This is one of the two table planks under a robot arm on a cart; the table has four planks, each taking 180 mm of its depth. Datum: the plank's centre, top face, x across the cart.

The side rails leave 642 mm between their lips. Their ledges lie 20 mm below the table's top and have M4 threads at x = ±300, y = ±67.5 mm. Equipment is held by M6 slot nuts for 8 mm slots, in rows 45 mm apart; y = ±22.5 and ±67.5 mm fall on this plank.

The arm's plate lies on top. Its M6 bolts pass down at x = +75 and −95, y = +22.5 mm into a steel beam beneath, and up to 1.3 kN goes through there in a brake stop. On the rearmost plank, three M5 screws from below hold a cable guard at x = −250, −90 and +70, y = +67.5 mm, reaching 8 mm in. Make both planks alike: 6,000 a year.

Four parallel slots and a constant thickness call for an extrusion. I saw 6063-T6 profile to 634 mm, which leaves 4 mm at each end between the rails' lips.

The section is 179 × 20 mm. Its slots have 8.2 mm mouths and are 10 mm deep. Closed chambers with 3 mm walls lie between them and save weight. Under each slot the metal stays solid for the remaining 10 mm, and every hole is placed there:

- four 4.5 mm holes at the corners, where M4 heads drop through the slot's mouth and sit on its floor;
- two 6.6 mm holes for the arm's bolts, so that they pass through solid metal and not a chamber;
- three M5 threads for the guard, 10 mm long for screws that reach 8.

Both planks get all the holes. Three unused threads in one of them cost less than a further variant to store and mix up.

Each plank has 180 mm of the table, and the section stays 0.5 mm inside that at each long edge. An extruded width of this size can come out up to about 1 mm over, and the M4 holes give only 0.25 mm each way, so planks drawn at the full 180 mm would push each other off their threads. At 179 mm, one that is 1 mm over still fits its 180. The two outermost chambers are 8 mm wide, which keeps their walls at 3 mm. I ask the designer of the two front planks to saw them from this same 179 mm profile, as they lie at the same pitch.

CAD program (CadQuery, mm):

```python
"""Rear plank."""

import cadquery as cq

CLEAR = {3: 3.4, 4: 4.5, 5: 5.5, 6: 6.6, 8: 8.5, 12: 13}
CART_X = 10
CART_WIDTH = 670
PROFILE_WALL = 3
RAIL_EDGE = 14
SLOT_MOUTH, SLOT_LIP, SLOT_WIDTH, SLOT_DEPTH, SLOT_PITCH = 8.2, 3, 16, 10, 45
PLANK, PLANKS, FIRST_SLOT = (CART_WIDTH - 2 * RAIL_EDGE - 8, 4 * SLOT_PITCH, 20), 4, -540
PLANK_GAP = 1  # the section is this much narrower than the plank's share of the table, as extruded widths vary
PLANK_SCREW_X = CART_WIDTH / 2 - 35
GUARD_X = -80
GUARD_SCREW_PITCH = 160
ARM_PLATE_SCREWS = (170, 4 * SLOT_PITCH)


def corners(length, width):
    return [(i * length / 2, j * width / 2) for i, j in ((1, 1), (-1, 1), (-1, -1), (1, -1))]


PLANK_YS = [FIRST_SLOT + 1.5 * SLOT_PITCH + k * PLANK[1] for k in range(PLANKS)]
PLANK_SCREWS = corners(2 * PLANK_SCREW_X, 3 * SLOT_PITCH)


def block(y0, y1, z0, z1, radius=1.0):
    """A bar as long as the plank, with rounded long edges."""
    return (
        cq.Workplane("XY")
        .box(PLANK[0], y1 - y0, z1 - z0)
        .edges("|X")
        .fillet(radius)
        .translate((0, (y0 + y1) / 2, (z0 + z1) / 2))
    )


def t_slot():
    """An 8 mm slot for M6 slot nuts that opens toward +z at the origin."""
    return (
        cq.Workplane("YZ", origin=(-PLANK[0] / 2, 0, 0))
        .polyline([
            (-SLOT_MOUTH / 2 - 1.5, 1),
            (-SLOT_MOUTH / 2, -0.5),
            (-SLOT_MOUTH / 2, -SLOT_LIP - 1),
            (SLOT_MOUTH / 2, -SLOT_LIP - 1),
            (SLOT_MOUTH / 2, -0.5),
            (SLOT_MOUTH / 2 + 1.5, 1),
        ])
        .close()
        .extrude(PLANK[0])
        .union(block(-SLOT_WIDTH / 2, SLOT_WIDTH / 2, -SLOT_DEPTH, -SLOT_LIP, 0.5))
    )


def make_plank():
    _, share, height = PLANK
    width = share - PLANK_GAP
    plank = block(-width / 2, width / 2, -height, 0, 0.5)

    slot = t_slot()
    for k in (-1.5, -0.5, 0.5, 1.5):
        plank = plank.cut(slot.translate((0, k * SLOT_PITCH, 0)))

    chamber = block(-11.5, 11.5, PROFILE_WALL - height, -PROFILE_WALL)
    for k in (-1, 0, 1):
        plank = plank.cut(chamber.translate((0, k * SLOT_PITCH, 0)))

    edge_chamber = block(-4, 4, PROFILE_WALL - height, -PROFILE_WALL)
    for side in (-1, 1):
        plank = plank.cut(edge_chamber.translate((0, side * (width - 14) / 2, 0)))

    return plank.pushPoints(PLANK_SCREWS).hole(CLEAR[4])


def arm_screw_points():
    """In either of the two planks that the arm's plate lies on."""
    return [(x - CART_X, y - PLANK_YS[-1]) for x, y in corners(*ARM_PLATE_SCREWS)[:2]]


def guard_screw_points():
    """In the floor of a plank's last slot."""
    return [(GUARD_X - CART_X + k * GUARD_SCREW_PITCH, 1.5 * SLOT_PITCH) for k in (-1, 0, 1)]


result = (
    make_plank()
    .pushPoints(arm_screw_points())
    .hole(CLEAR[6])
    .pushPoints(guard_screw_points())
    .hole(5)
)
```
